The user of a drying oven sets its over-temperature thermostat with this dial on the front panel. Heights are measured from the panel's face.
- Spindle: 6 mm round with a flat, 4.6 mm across it, from 3.7 to 15.7 mm high. A bought spring clip, 0.25 mm thick and 5.8 mm long, sits between spindle and dial and bites into the dial.
- Turn: 270°. The range from 50 to 300 °C takes 225°, and "off" lies 45° below 50 °C. Seen from the front, turning clockwise raises the setting, and at 300 °C the spindle's flat faces 22.5° clockwise from the top. The setting must be readable to 10 K against a fixed mark at the top.
- A fixed ring surrounds the dial: its recess is 44 mm wide, with the floor at 2 mm and the rim at 5 mm.
- Two screw heads, 8 mm wide, rise to 5.1 mm inside the ring, 14 mm either side of the axis. The dial has to cover them and turn freely over them.
- The panel may reach 70 °C, and is wiped clean.
- Make 2,000 a year.

A hollow cap does both jobs: it gives the fingers a rim of 43 mm and hides the two screws under it. The rim starts 3 mm above the panel, so it dips 2 mm into the ring with 0.5 mm of clearance all round. The gate's mark is on that rim, out of sight.

It is moulded in ABS, with walls of about 2 mm and draft on the skirt. A thick solid knob would show sink marks on its face.

The hub is D-shaped outside as well as inside. That keeps its wall between about 1.2 and 1.4 mm, also beside the spindle's flat. The last 6 mm of the bore are straight for the clip; before them the bore widens towards the mouth and guides the spindle in. It ends 0.3 mm beyond the spindle's tip.

The scale is moulded in: 26 grooves, 9° apart, one for each 10 K from 50 to 300 °C, and a single one for "off". They can't rub off when the panel is wiped. But they are all alike: without figures, the user would have to count grooves to find 150 °C, and couldn't read the dial to 10 K. So it has recessed figures, 3 mm high and 0.3 mm deep, between 11 and 14 mm from the axis: 50, 100 and so on to 300 at every fifth groove, and "OFF" at the single one. Each stands upright when its groove is at the mark. Their strokes are straight and 0.5 mm wide.

The ABS is black, so white paint is wiped into grooves and figures. It lies below the face, where a cloth hardly reaches it.

The model, in CadQuery:

```python
"""Dial."""

import math

import cadquery as cq

ROOT_R = 0.7
FINE_R = 0.2
LAND = 0.5
DIAL_SEAT = 6
DIAL_D = 43
DIAL_H = 18
TICKS, TICK_SWEEP, DIAL_TURN, TICK_R, TICK_L, TICK_W = 26, 225, 270, 17, 3.5, 1
FIGURE_R, FIGURE_W, FIGURE_H, FIGURE_PITCH, FIGURE_DEEP, STROKE = 12.5, 1.8, 3, 2.4, 0.3, 0.5
FIGURES = {  # strokes: x and y of both ends, from -1 to 1 across the figure
    "0": [(-1, -1, -1, 1), (1, -1, 1, 1), (-1, -1, 1, -1), (-1, 1, 1, 1)],
    "1": [(0, -1, 0, 1), (-1, 1, 0, 1), (-1, -1, 1, -1)],
    "2": [(-1, 1, 1, 1), (1, 0, 1, 1), (-1, 0, 1, 0), (-1, -1, -1, 0), (-1, -1, 1, -1)],
    "3": [(-1, 1, 1, 1), (-1, 0, 1, 0), (-1, -1, 1, -1), (1, -1, 1, 1)],
    "5": [(-1, 1, 1, 1), (-1, 0, -1, 1), (-1, 0, 1, 0), (1, -1, 1, 0), (-1, -1, 1, -1)],
    "F": [(-1, -1, -1, 1), (-1, 1, 1, 1), (-1, 0, 1, 0)],
}
FIGURES["O"] = FIGURES["0"]
DIAL_WALL = 2
DIAL_HUB_WALL = 1.2
DIAL_SKIRT_Z = 3
DIAL_HUB_Z = 6
CLIP_T, CLIP_GRIP = 0.25, 0.04  # the dial's spring clip


def spindle_section(play=0):
    """The thermostat's spindle: 6 across, 4.6 over its flat."""
    radius, flat = 3 + play, 1.6 + play
    x = math.sqrt(radius**2 - flat**2)
    outline = cq.Workplane("XY").moveTo(x, flat).lineTo(-x, flat).threePointArc((0, -radius), (x, flat)).close()
    return cq.Sketch().face(outline.val())


def recess(word):
    """What a word takes out of the dial's face, upright at the top."""
    half_w, half_h = (FIGURE_W - STROKE) / 2, (FIGURE_H - STROKE) / 2
    cutter = cq.Workplane("XY")
    for k, figure in enumerate(word):
        across = (k - (len(word) - 1) / 2) * FIGURE_PITCH
        for x0, y0, x1, y1 in FIGURES[figure]:
            middle = (across + half_w * (x0 + x1) / 2, FIGURE_R + half_h * (y0 + y1) / 2, DIAL_H)
            stroke = cq.Workplane("XY", origin=middle).box(half_w * (x1 - x0) + STROKE, half_h * (y1 - y0) + STROKE, 2 * FIGURE_DEEP)
            cutter = cutter.union(stroke)
    return cutter


r, roof = DIAL_D / 2, DIAL_H - DIAL_WALL
dial = (
    cq.Workplane("XZ")
    .polyline([(0, roof), (r - DIAL_WALL - 0.6, roof), (r - DIAL_WALL, DIAL_SKIRT_Z), (r, DIAL_SKIRT_Z), (r, DIAL_SKIRT_Z + LAND),
               (r - 0.7, DIAL_H), (0, DIAL_H)])
    .close()
    .revolve(360, (0, 0, 0), (0, 1, 0))
    .faces(">Z").edges().fillet(2)
)

# the hub follows the spindle's flat
hub_play = CLIP_T + DIAL_HUB_WALL + 0.2
draft = (roof - DIAL_HUB_Z) * math.tan(math.radians(1))
hub_root = spindle_section(hub_play).vertices(">Y").fillet(1.5)
hub_end = spindle_section(hub_play - draft).vertices(">Y").fillet(1.5 - draft)
hub = (
    cq.Workplane("XY", origin=(0, 0, DIAL_HUB_Z))
    .placeSketch(hub_end, hub_root.moved(cq.Location((0, 0, roof - DIAL_HUB_Z))))
    .loft()
)
dial = dial.union(hub)
dial = dial.edges().filter(lambda e: abs(e.Center().z - roof) < 0.01).fillet(ROOT_R)

seat = spindle_section(CLIP_T - CLIP_GRIP)
socket = (
    cq.Workplane("XY", origin=(0, 0, roof - DIAL_SEAT))
    .placeSketch(seat)
    .extrude(DIAL_SEAT)
    .faces(">Z").edges().fillet(FINE_R)
)
mouth = (
    cq.Workplane("XY")
    .placeSketch(spindle_section(2 * CLIP_T), seat.moved(cq.Location((0, 0, roof - DIAL_SEAT))))
    .loft()
)
dial = dial.cut(socket).cut(mouth)

# half-round ticks, one for each 10 K, and one for off
tick = cq.Workplane("YZ", origin=(TICK_R - TICK_L / 2, 0, DIAL_H)).circle(TICK_W / 2).extrude(TICK_L)
angles = [-TICK_SWEEP / 2 + i * TICK_SWEEP / (TICKS - 1) for i in range(TICKS)]
for angle in angles + [TICK_SWEEP / 2 - DIAL_TURN]:
    dial = dial.cut(tick.rotate((0, 0, 0), (0, 0, 1), angle))

# figures at every fifth tick and at off, upright when they stand at the mark; white paint fills them and the ticks
words = [(str(50 + 10 * i), angles[i]) for i in range(0, TICKS, 5)]
for word, angle in words + [("OFF", TICK_SWEEP / 2 - DIAL_TURN)]:
    dial = dial.cut(recess(word).rotate((0, 0, 0), (0, 0, 1), angle - 90))

result = dial
```
